Squeezed by hand, this lever swings on a 5 mm pin and pushes a ratchet bar forward through a spring-loaded plunger. Take the pin as datum, y rearward and z up, with the lever fully squeezed: the plunger, 9.9 mm in diameter, slides on the vertical through the pin, and its spring stands on a seat at z = −15; the frame stops the lever at z = −10.7, 55 to 59 mm back; a return spring of 0.8 mm wire hooks in at (−10, −24.3); and a holding pawl's toe must be pressed by a 2.5 mm radius centred at (8.8, 3.0) when the lever opens 22° to rest and 18° beyond, where a backstop on the frame meets the lever's spring eye at z = −8.6, 23 mm ahead of the pin. The hand pulls with up to 300 N at y = 160, the plunger returns 2.3 kN about 14 mm above the pin, the frame leaves 14.7 mm of width at the head, and 20,000 are needed a year for outdoor work.

A 300 N pull 160 mm out, and a highly loaded bore close to the pin, call for a tough one-piece lever. I drop forge it in 42CrMo4, lying flat, with 5° of draft, then drill, bore, harden and zinc plate it.

- **Arm:** 14 mm wide and 7.6 mm deep at its slim part, 60 mm from the pin. There 300 N × 100 mm gives about 300 MPa, allowing for draft and rounded edges.
- **Head:** 16 × 14 mm round a 10 mm bore, which leaves 2 mm of wall at the sides and 3 mm front and back. The bore ends at z = −15 as the spring's seat, with 6.5 mm of steel below.
- **Pin hole:** 5.1 mm, straight across the bore.
- **Lug and eye:** both are forged on. The lug is 9 mm wide, but its draft takes 0.4 mm off the radius at each side, so it presses the toe at its middle and not over the full width; the eye is 3 mm wide, so that the spring's hook passes round it.

The model, in CadQuery:

```python
"""Feed lever."""

from math import cos, radians, sin
import cadquery as cq

LEAN = 22
RELEASE = 18
LEVER_W, HEAD_L, HEAD_TOP, HEAD_FOOT, LEVER_DRAFT = 14, 16, 10, -21.5, 5
ARM_TOP = [(HEAD_L / 2, -10.5), (59.5, -10.7), (149.5, -13), (199, -19.5), (211, -22.5)]
ARM_UNDER = [(208.5, -31.3), (196.5, -27.2), (149, -19.8), (60.5, -18.3), (14, HEAD_FOOT)]
LUG_AT, LUG_R, LUG_W = (9.3, -0.5), 2.5, 9  # release lug as it stands at rest
EYE_AT, EYE_R, EYE_W, EYE_HOLE = (-10, -24.3), 3.6, 3, 3
BORE, BORE_FLOOR, PIVOT_HOLE = 10, -15, 5.1


def turned(point, angle):
    """A point (y, z) turned about the x axis."""
    a = radians(angle)
    return point[0] * cos(a) - point[1] * sin(a), point[0] * sin(a) + point[1] * cos(a)


def lever_forging():
    corners = [(-HEAD_L / 2, HEAD_FOOT), *reversed(ARM_UNDER), *reversed(ARM_TOP), (HEAD_L / 2, HEAD_TOP), (-HEAD_L / 2, HEAD_TOP)]
    radii = [4, 20, 200, 500, 30, 3.5, 3.5, 30, 500, 0, 3, 4, 4]
    outline = cq.Sketch().polygon([*corners, corners[0]])
    for (y, z), radius in zip(corners, radii):
        if radius:
            outline = outline.reset().vertices(cq.selectors.NearestToPointSelector((y, z, 0))).fillet(radius)
    outline.reset()

    lever = (
        cq.Workplane("YZ")
        .placeSketch(outline)
        .extrude(LEVER_W / 2, taper=LEVER_DRAFT)
        .faces(">X")
        .edges()
        .fillet(2)
    )
    for at, radius, width, way in ((turned(LUG_AT, LEAN), LUG_R, LUG_W, 180), (EYE_AT, EYE_R, EYE_W, LEAN + RELEASE)):
        # release lug; eye of the return spring, which also meets the backstop
        dy, dz = turned((radius, 0), way)
        lug = (
            cq.Workplane("YZ")
            .center(at[0] + dy, at[1] + dz)
            .slot2D(4 * radius, 2 * radius, way)
            .extrude(width / 2, taper=LEVER_DRAFT)
        )
        lever = lever.union(lug)
    return lever.mirror("YZ", union=True)


bore = cq.Workplane("XY", origin=(0, 0, BORE_FLOOR)).circle(BORE / 2).extrude(HEAD_TOP - BORE_FLOOR + 2)
cross_holes = (
    cq.Workplane("YZ")
    .circle(PIVOT_HOLE / 2)
    .moveTo(*EYE_AT)
    .circle(EYE_HOLE / 2)
    .extrude(LEVER_W, both=True)
)

result = lever_forging().cut(bore).cut(cross_holes)
```
